A motor's stator has 36 slots full of 0.9 mm enamelled wire, and each needs a closure that keeps the wires in and away from the steel at the slot's mouth. Voltage is 400 V.

All radii are from the shaft's axis. The mouth is 3 mm wide and runs from radius 60 to 61. Behind it the slot is lined with insulating film. Between the film's faces it is 5.1 mm wide at radius 61, and each side leans outward by 5°. The core is 130 mm long, and the film stands out 5 mm at both ends.

The rotor turns at radius 59.7, so nothing may come inside radius 60. The closure goes in lengthwise together with the coils, and everything is varnished afterwards. We need 720,000 a year.

The piece has to insulate, slide in from one end and stay put, with the same section all along. That suits a PET section bought in lengths and sawn, with no mould to pay for.

It is a U of 0.5 mm wall. Its base lies at radius 61, behind the mouth. At 5.1 mm it is too wide to pass the 3 mm opening, so it can't reach the rotor. The legs run outward to radius 65, inside the film and against it. A wire therefore can't slip between the two and touch a tooth; a flat strip would leave that seam open.

The legs lean with the slot's sides. The bends have a radius of 0.5 mm inside and 1 mm outside, which leaves the wall even. At 140 mm it is as long as the film, so the wires are still covered where they leave the core.

The part in CadQuery (millimetres):

```python
"""Slot wedge."""

from math import cos, pi, sin, tan
import cadquery as cq

SLOTS = 36
SLOT_TOP = 61
SLOT_CENTRE = 73.2
SLOT_R = 3.85
LINER_T, LINER_L, WEDGE_T, WEDGE_BEND, WEDGE_LAP = 0.25, 140, 0.5, 0.5, 4


def slot(inset, top, corner):
    """A stator slot on the x axis from the radius top outward, between parallel teeth."""
    r, lean = SLOT_R - inset, pi / SLOTS
    x, y = SLOT_CENTRE - r * sin(lean), r * cos(lean)
    half = y - (x - top) * tan(lean)
    return (
        cq.Workplane("XY")
        .moveTo(x, y)
        .lineTo(top, half)
        .lineTo(top, -half)
        .lineTo(x, -y)
        .threePointArc((SLOT_CENTRE + r, 0), (x, y))
        .close()
        .extrude(LINER_L / 2, both=True)
        .edges("|Z")
        .edges("<X")
        .fillet(corner)
    )


wedge = (
    slot(LINER_T, SLOT_TOP, WEDGE_BEND + WEDGE_T)
    .cut(slot(LINER_T + WEDGE_T, SLOT_TOP + WEDGE_T, WEDGE_BEND))
    .intersect(cq.Workplane("XY").box(2 * (SLOT_TOP + WEDGE_LAP), 4 * SLOT_R, LINER_L))
)

result = wedge
```
